- Turns the shaft of a hand grain mill at 25 turns a minute. The shaft needs 24 N m; the hand may push with 150 N at most.
- Datum: the shaft axis and the large end of the shaft's tapered square; distances run outward.
- The square is 14 mm across at the datum, narrows by 4° a side and ends at 13.5 mm. Its corners are turned off, to 16.8 mm across at the datum and 14.2 mm at the end. Wear may let the crank go 1 mm further on.
- A screw with a 24 mm washer draws the crank on from outside.
- The hopper's rim reaches 3 mm outward, 106 mm above the shaft, and 5.7 mm when the shaft slides fully inward.
- A 9 mm steel pin is riveted into the crank's far end and carries a grip; the hand's force acts about 41 mm outside that end.
- Wet hands, washing, users who lean on it.
- Needed: 50,000 a year.

At 150 N the radius must be 160 mm or more. I take 167 mm, which asks 144 N of the hand. Hub, arm and eye are one iron sand casting, tinned, with only the hub and eye faced and cut.

The hub is 27 mm across and 15 mm long. Its square hole matches the taper, so it wedges without play, and it stands 1.5 mm past the shaft's end, which leaves the screw room to draw it on. The hole's corners have a 2.4 mm radius, because sharp ones would start cracks in iron.

The arm is oval, which draws from the sand both ways. It leans outward from the hub, so its inner face passes the hopper's rim with about 6 mm to spare even with the shaft fully inward and the taper worn. Turning bends it most 65 mm from the shaft, where the arm is 17 x 8 mm: 144 x 102 / 227 mm³ = 65 MPa. A user who leans toward the shaft bends it more, and the thin way, because the hand is 55 mm outside the arm's middle. That is highest 115 mm from the shaft, where the arm is 15 x 7.5 mm: 150 x 55 / 83 mm³ = 100 MPa. A user who leans inward along the shaft bends it most, again the thin way, 65 mm from the shaft: 150 x 102 / 107 mm³ = 143 MPa. Grey iron could snap there without warning. So the iron must be ductile, with a tensile strength of 400 MPa and a yield strength of 250 MPa or more, which leaves a factor of 2.8 against breaking and 1.7 against a lasting bend. The eye is 17.5 mm across and 11 mm thick, with a 9.1 mm hole for the pin.

CAD program (CadQuery, mm):

```python
"""Crank. The shaft lies along x, outward is +x, and the arm points to +z. The datum, the large end of the shaft's square, is at x = HUB_X."""

from math import radians, tan
import cadquery as cq

DRAFT, STOCK = 1.5, 2  # of the castings; stock on faces that are machined
HUB_X = 56.5
TAPER_SQUARE = 14
TAPER = 4
TAPER_CORNER = 2.4
CRANK_R = 167
HUB_L = 15
HUB_D = 27
EYE_X, EYE_L, EYE_D = 76.5, 11, 17.5
ARM = [(0, 63.5, 10, 20), (18, 67, 10, 19), (40, 71.5, 9, 18), (65, 73.5, 8, 17), (90, 73.5, 7.5, 16), (115, 73.5, 7.5, 15),
       (140, 75.5, 8, 14.5), (155, 79, 8.5, 15), (CRANK_R, 82.5, 9, 16.5)]  # radius, x, thickness, width
EYE_HOLE = 9.1


def boss(x, z, d, length, edge):
    """A round as it leaves the sand, along x: ends crowned for draft, edges rounded."""
    crown = d / 2 * tan(radians(2 * DRAFT))
    side = (
        cq.Sketch()
        .polygon([(0, 0), (crown, d / 2), (length - crown, d / 2), (length, 0), (0, 0)])
        .vertices(">Y")
        .fillet(edge)
    )
    return cq.Workplane("XY", origin=(x, 0, z)).placeSketch(side).revolve(360, (0, 0, 0), (1, 0, 0))


def oval_loft(rows):
    """Through ellipses given as height, x, half length and half width."""
    ovals = [
        cq.Wire.makeEllipse(a, b, cq.Vector(x, 0, z), cq.Vector(0, 0, 1), cq.Vector(1, 0, 0))
        for z, x, a, b in rows
    ]
    return cq.Workplane(obj=cq.Solid.makeLoft(ovals))


def taper_half(x):
    """Half the width of the crank's square at x."""
    return TAPER_SQUARE / 2 - (x - HUB_X) * tan(radians(TAPER))


def taper_section(x):
    """The crank's square at x, with its corners rounded."""
    return cq.Sketch().rect(2 * taper_half(x), 2 * taper_half(x)).vertices().fillet(TAPER_CORNER)


def crank_casting():
    """Parted at y = 0, with stock on the ends of hub and eye."""
    # the boxes hold only the seams where the arm runs into hub and eye
    hub_seam = cq.selectors.BoxSelector((50, -20, 5), (80, 20, 20), boundingbox=True)
    eye_seam = cq.selectors.BoxSelector((70, -20, 150), (95, 20, CRANK_R - 1), boundingbox=True)
    return (
        oval_loft([(z, x, t / 2, w / 2) for z, x, t, w in ARM])
        .union(boss(HUB_X - STOCK, 0, HUB_D, HUB_L + 2 * STOCK, 3))
        .edges(hub_seam)
        .fillet(1.5)
        .union(boss(EYE_X - STOCK, CRANK_R, EYE_D, EYE_L + 2 * STOCK, 2.5))
        .edges(eye_seam)
        .fillet(1.5)
    )


part = crank_casting()
for x, z, length, d in ((HUB_X, 0, HUB_L, HUB_D), (EYE_X, CRANK_R, EYE_L, EYE_D)):
    for end in (x - STOCK, x + length):
        part = part.cut(cq.Workplane("YZ", origin=(end, 0, z)).circle(d / 2 + 0.5).extrude(STOCK))

taper_hole = (
    cq.Workplane("YZ", origin=(HUB_X, 0, 0))
    .placeSketch(
        taper_section(HUB_X),
        taper_section(HUB_X + HUB_L).moved(cq.Location(cq.Vector(0, 0, HUB_L))),
    )
    .loft()
)
eye_hole = cq.Workplane("YZ", origin=(EYE_X, 0, CRANK_R)).circle(EYE_HOLE / 2).extrude(EYE_L)

result = part.cut(taper_hole).cut(eye_hole)
```
